A camera plate slides in a dovetail on its base and is locked by one moving jaw. Please design the jaw.

Measure from the deck that the plate's tail slides on and from the tail's centre line. The tail is 40 mm wide at the deck and 6 mm high, and its flanks lean inward at 60 degrees. The plate overhangs it, with its underside 6 mm above the deck.

The base has a pocket for the jaw, 24.4 mm long. Its back wall stands 25.5 mm from the centre line and runs down to 19.6 mm below the deck. An M3 screw, 3.5 mm below the deck, pulls toward the centre. Its cam lever presses on a flat 32 mm from the centre line.

With the lens pointing straight down, a 4.5 kg camera pulls 44 N along the slide. 3,000 a year.

The screw sits below the dovetail, so the jaw has to work as a lever. Its heel bears on the pocket's wall about 17 mm below the deck, and its nose presses the tail about 3 mm above. With the screw 3.5 mm below the deck, two thirds of its pull would reach an upright flank. This one leans, and also lifts the jaw with 0.58 of the nose's push. That lift acts 7.2 mm inward of the heel, and the screw holds the jaw down about 3.5 mm outward of it. So about half of the pull reaches the plate: 13.5 / (20 + 0.58 x 10.7) = 0.52.

With a friction of 0.2 on both flanks and the deck, holding 44 N takes about 64 N at the nose. That means at least 125 N in the screw, which is easy for an M3.

The shape is the same along its length, so it is extruded in 6063-T6 and cut to 24 mm. That leaves 0.4 mm in the pocket. The leg is 6 mm thick and stands 0.5 mm off the wall above the heel, so only the heel touches. The top stops 0.5 mm under the plate.

One 3.4 mm cross hole takes the screw. Tumbling and anodising finish it.

The part in build123d (millimetres):

```python
"""Plate jaw. x = 0 is the tail's centre line; z = 0 lies 26 mm below the deck."""

import math
from functools import cache
from build123d import *

CLEAR = {2: 2.4, 2.5: 2.9, 3: 3.4, 4: 4.5, 5: 5.5}
TAIL_ANGLE = 60
BASE_W = 64
BASE_CHEEK = 8
BASE_FLOOR = 26
BASE_RAIL = 31.5
JAW_L = 24
JAW_Z = 8
JAW_SCREW_Z = 22.5
PLATE_TAIL = 40
STAND = (Align.CENTER, Align.CENTER, Align.MIN)
X = Vector(1, 0, 0)


def outline(*corners):
    """A face through (u, v) corners; a third figure rounds that corner."""
    clockwise = sum(a[0] * b[1] - a[1] * b[0] for a, b in zip(corners, corners[1:] + corners[:1])) < 0
    with BuildSketch() as face:
        Polygon(*[c[:2] for c in corners[:: -1 if clockwise else 1]], align=None)
        for u, v, *radius in corners:
            if radius:
                fillet(face.vertices().sort_by_distance((u, v, 0))[0], radius[0])
    return face.sketch.face()


def boss(points, way, d, height, taper=0, mode=Mode.ADD):
    with Locations(*[Plane(Vector(p), z_dir=way) for p in points]):
        if taper:
            Cone(d / 2, d / 2 - height * math.tan(math.radians(taper)), height, align=STAND, mode=mode)
        else:
            Cylinder(d / 2, height, align=STAND, mode=mode)


def drilled(points, way, d, depth, taper=0):
    """Holes from points on a face, along way."""
    boss(points, way, d, depth, taper, Mode.SUBTRACT)


BASE_INNER = BASE_W / 2 - BASE_CHEEK


@cache
def jaw_section():
    flank = lambda z: PLATE_TAIL / 2 - (z - BASE_FLOOR) / math.tan(math.radians(TAIL_ANGLE))
    low, heel = BASE_FLOOR + 0.4, BASE_INNER + 1.5
    return outline((flank(BASE_RAIL), BASE_RAIL), (flank(low), low), (heel + 0.5, low), (heel + 0.5, JAW_Z + 2.5), (heel, JAW_Z + 2), (heel, JAW_Z + 0.2), (BASE_W / 2, JAW_Z + 0.2), (BASE_W / 2, BASE_RAIL, 1))


def jaw_blank():
    return extrude(Plane.XZ * jaw_section(), JAW_L / 2, both=True)


with BuildPart() as piece:
    add(jaw_blank())
    drilled([(BASE_W / 2, 0, JAW_SCREW_Z)], -X, CLEAR[3], BASE_CHEEK)

result = piece.part
```
